Behind a 400 V breaker, live screw heads lie 11.4 mm deep in open wells that face a steel panel, and something must close those wells. From the case's centre, the wells to cover are six pockets of 23.5 x 19 mm centred at x = 0 and ±35, y = ±69.5, and four 7 mm holes at x = ±13, y = −26 and 16.5. M4 panel screws at x = ±17.5, y = ±63 must pass freely, and the case must still sit flat on the panel, with 0.6 mm of depth to spare in its back. It carries no load, and 100,000 are needed a year.

The air gap of 11.4 mm already insulates, but a metal chip or a loose washer behind the case could bridge it. A thin insulating sheet is enough to stop that.

I cut it from 0.5 mm vulcanised fibre on a steel-rule die, which is a cheap tool for a flat outline. Glued into the 0.6 mm of depth, it stays just below the mounting face.

One piece covers all ten openings, so there is one thing to place. It is 95.6 x 160 mm and laps the terminal pockets by about 1 mm. Between the poles, notches 9.4 mm wide run in from both ends and leave the panel screws clear without separate holes. All corners have a 1.5 mm radius, which suits a bent steel rule.

The model, in build123d:

```python
"""Back sheet."""

from build123d import *

PITCH = 35
POLES = (-PITCH, 0, PITCH)
BACK_SHEET_T = 0.5


def outline(corners, radius=0):
    """A polygon; a corner's third number is its own radius."""
    with BuildSketch(mode=Mode.PRIVATE) as sketch:
        points = [c[:2] for c in corners]
        area = sum(a[0] * b[1] - a[1] * b[0] for a, b in zip(points, points[1:] + points[:1]))
        Polygon(*(points if area > 0 else points[::-1]), align=None)
        for x, y, r, *_ in [(*c, radius) for c in corners]:
            if r:
                fillet(sketch.vertices().sort_by_distance((x, y, 0))[0], r)
    return sketch.sketch


def back_plan(play=0):
    """The insulating sheet, with a tongue under each terminal."""
    half, root, end = 12.8 + play, 56 + play, 80 + play
    top = [(p + x, y) for p in POLES for x, y in ((-half, root), (-half, end), (half, end), (half, root))][1:-1]
    return outline(top + [(x, -y) for x, y in reversed(top)], 1.5)


with BuildPart() as sheet:
    extrude(back_plan(), BACK_SHEET_T, dir=(0, 0, 1))

result = sheet.part
```
